A gripper has to be mounted on a robot arm's standard tool flange through an adapter.

1. The flange follows ISO 9409-1-50-4-M6: 63 mm across, four M6 threads on a 50 mm circle, and a 31.5 mm centring bore. A 6 mm pin hole, 12 mm deep, lies on the same circle midway between two threads.
2. The gripper's base is a flat bar 34 mm wide, with its middle on the flange's axis. It must stand 9 mm from the flange, because the gripper's cover closes in between. It has two holes for M6 screws, 25 mm to each side of the axis along the bar.
3. The adapter must return to the same angle whenever it is refitted.
4. The wrist can twist it with 35 N m at peak.
5. Indoor use; 80 adapters a year.

This is a round spacer with a centring step, so it is turned from 6061 bar and then drilled.

The disc is 63 mm across, like the flange, and 9 mm thick, as the cover needs. A step of 31.46 mm, 4 mm long, enters the 31.5 mm bore and centres the adapter. A 16 mm bore saves weight.

Only two of the flange's four threads lie under the 34 mm bar. Two 6.6 mm holes there let the gripper's own screws pass through into the flange, so the adapter needs none of its own.

A 6 mm dowel sets its angle. Its hole is reamed 0.02 mm under size, so it stays in the adapter. If it took the whole 35 N m at 25 mm radius, it would carry 1,400 N. That is 50 MPa of shear in the pin and 1,400 / (6 × 9) = 26 MPa on the adapter. Only its screws place the gripper, so its angle is set after refitting.

The part in build123d (millimetres):

```python
"""Hand coupling."""

import math
from collections import namedtuple
from build123d import *

LEAD_IN, EDGE = 0.5, 0.3
SLIP = 0.04
PRESS = 0.02
REAMED_OFF = 0.25
REAMER_ROOM = 1.5
ISO_PCD, ISO_PILOT, ISO_BORE, ISO_PIN = 50, 63, 31.5, 6
COUPLING_T = 9
PITCH = {2.5: 0.45, 3: 0.5, 4: 0.7, 5: 0.8, 6: 1, 8: 1.25, 12: 1.75, 16: 1.5, 20: 1.5, 22: 1.5}
CLEAR = {2.5: 2.9, 3: 3.4, 4: 4.5, 5: 5.5, 6: 6.6, 8: 9, 12: 13}
SUNK_HEAD = 2.24
Drilling = namedtuple("Drilling", "at along d depth kind sink", defaults=("drill", 0))  # kind: drill, ream, matched (reamed together with its mates), pin (reamed blind), tap, blind (tapped) or flat (counterbore)
DOWN = (0, 0, -1)


def polar(r, angle, z=0):
    return Vector(r * math.cos(math.radians(angle)), r * math.sin(math.radians(angle)), z)


def circle_of(pcd, count, z=0, start=0):
    return [polar(pcd / 2, start + 360 * k / count, z) for k in range(count)]


def drilled(points, along, d, depth, kind="drill", sink=0):
    return [Drilling(Vector(p), Vector(along), d, depth, kind, sink) for p in points]


def cleared(points, along, thread, depth, sunk=False):
    return drilled(points, along, CLEAR[thread], depth, sink=SUNK_HEAD * thread * sunk)


def outline(points, plane=Plane.XY):
    return Face(Wire.make_polygon([plane.from_local_coords(tuple(p)) for p in points]))


def cutters(holes):
    """What drill, tap and countersink take out."""
    out = []
    for h in holes:
        r, over = h.d / 2, 1
        side = [(h.sink / 2 + over, -over), (r, h.sink / 2 - r)] if h.sink else [(r, -over)]
        if h.kind in ("blind", "pin"):
            core, deep = ((h.d - PITCH[h.d]) / 2, h.depth + 3 * PITCH[h.d]) if h.kind == "blind" else ((h.d - REAMED_OFF) / 2, h.depth + REAMER_ROOM)
            side += [(r, h.depth), (core, h.depth), (core, deep), (0, deep + 0.6 * core)]
        else:
            side += [(r, h.depth), (0, h.depth)]
        out.append(Plane(h.at, z_dir=h.along).location * Solid.revolve(outline([(0, -over), *side], Plane.XZ), 360, Axis.Z))
    return out


def stepped(top, steps, inside=False):
    """One side of a turned piece, (r, z) from the top down, from steps of (diameter, where it ends). Every outer corner has a lead-in."""
    points, z = [], top
    for d, end in steps:
        points, z = points + [(d / 2, z), (d / 2, end)], end
    out, sign = [], -1 if inside else 1
    for k, (r, z) in enumerate(points):
        beside = k + (1 if k % 2 else -1)
        drop = sign * (r - points[beside][0]) if 0 <= beside < len(points) else 1
        size = LEAD_IN if r > 15 else EDGE
        pair = [(r - sign * size, z), (r, z + (size if k % 2 else -size))]
        out += pair[::-1 if k % 2 else 1] if drop > size else [(r, z)]
    return out


def turned(top, outer, inner):
    return stepped(top, outer), stepped(top, inner, inside=True)


def half_section(profile):
    return outline(profile[0] + profile[1][::-1], Plane.XZ)


COUPLING_PROFILE = turned(COUPLING_T, [(ISO_PILOT, 0), (ISO_BORE - SLIP, -4)], [(16, -4)])
COUPLING_HOLES = cleared(circle_of(ISO_PCD, 2, COUPLING_T, 90), DOWN, 6, COUPLING_T) + drilled([polar(ISO_PCD / 2, 45, COUPLING_T)], DOWN, ISO_PIN - PRESS, COUPLING_T, "ream")
profile = COUPLING_PROFILE
holes = COUPLING_HOLES

with BuildPart() as piece:
    revolve(half_section(profile))
    if holes:
        add(cutters(holes), mode=Mode.SUBTRACT)

result = piece.part
```
